This fixed axle carries a robot's hub-motor wheel from one side. Positions are in mm along it from the tyre's mid-plane, outboard positive.
- Clamp: from −72 to −36, with flat jaws 7 above and 7 below the axis.
- Shaft seal, 17 bore: −31 to −26.
- Bearing 17 × 35 × 10: −25 to −15.
- Stator, 17 bore, pressed on from outboard: −6 to 10.
- Bearing 12 × 28 × 8: 14.5 to 22.5. The wheel's closed end begins at 23.5.
- Three 2.4 phase leads and one 4 sensor lead start beside the stator's inboard face and must leave at the axle's inboard end, without crossing the seal.
- Load: 290 N upward at the mid-plane, and 15 N m of motor torque into the clamp.
- Indoor, damp with disinfectant. 1,000 a year.

Because the leads may not cross the seal, they have to go through the axle. A 10 mm bore runs from the inboard end to −9, and an 8 × 13 mm cross slot opens it on both sides, one for the phases and one for the sensor lead.

The axle is turned from C45, then the flats and slot are milled, and it is zinc plated. A 21 mm collar from −15 to −6 is the stop for the large bearing on one face and for the stator on the other. The stator's seat is 17.06 mm for a press fit. Beyond it the axle steps down to the 12 mm journal, whose shoulder stops 0.3 mm short of the small bearing, so the two bearings can't be jammed against each other.

Two flats, 14 mm across, take the torque. They end at −36, so the seal 5 mm further on runs on a full round. Bending is greatest there: 290 N × 36 mm / 353 mm³ = 30 MPa, low for C45.

The model, in OpenSCAD:

```openscad
// Axle.

$fn = 96;

WHEEL_Y = 130;
POST_Y = 76;
CARRIER_W = 36;
AXLE_D = 17;
AXLE_FLATS = 14;
DRUM_Z = [-15, 19];
DRUM_FLOOR = 14.5;
STATOR_W = 20;
COLLAR_Z = -6;
OUTER_BEARING = [12, 28, 8];
AXLE_END = -75;
AXLE_BORE = 10;
LEAD_SLOT = [8, 13];
LEAD_SLOT_R = 3.2;
LEAD_SLOT_Z = -13.5;
FLATS_Z = POST_Y + CARRIER_W / 2 - WHEEL_Y;
eps = 0.01;

JOURNAL_R = OUTER_BEARING[0] / 2;
SEAT_R = AXLE_D / 2 + 0.03;
AXLE_TIP = DRUM_FLOOR + OUTER_BEARING[2] - 0.5;
AXLE_PROFILE = [
    [AXLE_D / 2 - 1, AXLE_END],
    [AXLE_D / 2, AXLE_END + 1],
    [AXLE_D / 2, DRUM_Z[0]],
    [10.5, DRUM_Z[0]],
    [10.5, COLLAR_Z],
    [SEAT_R, COLLAR_Z],
    [SEAT_R, STATOR_W / 2],
    [8, STATOR_W / 2 + 1.5],
    [8, DRUM_FLOOR - 0.3],
    [JOURNAL_R, DRUM_FLOOR - 0.3],
    [JOURNAL_R, AXLE_TIP - 0.5],
    [JOURNAL_R - 0.5, AXLE_TIP]
];
AXLE_BORE_END = LEAD_SLOT_Z + LEAD_SLOT[1] / 2 - 2;

// A rounded rectangle, centred on the origin.
module rounded_rectangle(size, r) {
    offset(r = r)
        square([size[0] - 2 * r, size[1] - 2 * r], center = true);
}

difference() {
    rotate_extrude()
        polygon(concat([[0, AXLE_END]], AXLE_PROFILE, [[0, AXLE_TIP]]));

    // flats
    for (side = [0, 1])
        mirror([0, side, 0])
            translate([-AXLE_D / 2 - eps, AXLE_FLATS / 2, AXLE_END - eps])
                cube([AXLE_D + 2 * eps, AXLE_D - AXLE_FLATS / 2, FLATS_Z - AXLE_END + eps]);

    // bore
    translate([0, 0, AXLE_END - eps])
        cylinder(d = AXLE_BORE, h = AXLE_BORE_END - AXLE_END + eps);

    // phases leave on one side, the sensors' lead on the other
    translate([0, 0, LEAD_SLOT_Z])
        rotate([90, 0, 90])
            linear_extrude(height = 2 * AXLE_D, center = true)
                rounded_rectangle(LEAD_SLOT, LEAD_SLOT_R);
}
```
